We need 40,000 a year of a small anchor that is glued into the underside of a foam drone wing and takes the screw that holds the wing on, two per aircraft. Taking the wing's underside as datum, an M3 screw comes up through a plastic tab below and its tip ends 5.3 mm above the datum; the foam is 12 mm thick there. The tab bears on the anchor's face, the screw pulls it with about 10 N in flight, and it is undone and tightened after every outing.

Repeated use would wear a thread cut in plastic, so the block has a 4 mm hole for a heat-set M3 insert, 4 mm long. The hole is 6.4 mm deep and leaves 1.1 mm beyond the screw's tip. It is blind, with 1.6 mm of plastic above it, so the screw can't dig into the foam.

The block is injection moulded in ABS, which glues well and softens cleanly round a hot insert. A flange 24 mm square and 1.6 mm thick gives about 500 mm² of glue area, so 10 N is only 0.02 MPa on the foam. It lies level with the underside, and the tab clamps on plastic instead of crushing foam. The boss is 8.2 mm across at its foot, with 2.1 mm of wall round the insert, and tapers by 1.5° to leave the mould. At 8 mm tall it keeps 4 mm of foam above it.

The part in build123d (millimetres):

```python
"""Screw block. Takes the wing screw in a heat-set insert."""

from build123d import *

BLOCK_SIZE, BLOCK_FLANGE, BLOCK_BOSS, BLOCK_HEIGHT, INSERT_D = 24, 1.6, 8, 8, 4

with BuildPart() as block:
    with BuildSketch():
        RectangleRounded(BLOCK_SIZE, BLOCK_SIZE, 4)
    extrude(amount=BLOCK_FLANGE)
    with BuildSketch(Plane.XY.offset(BLOCK_FLANGE)):
        Circle(BLOCK_BOSS / 2 + 0.12)
    extrude(amount=BLOCK_HEIGHT - BLOCK_FLANGE, taper=1.5)
    with Locations(Plane.XY.reverse()):
        Hole(INSERT_D / 2, BLOCK_HEIGHT - BLOCK_FLANGE)

result = block.part
```
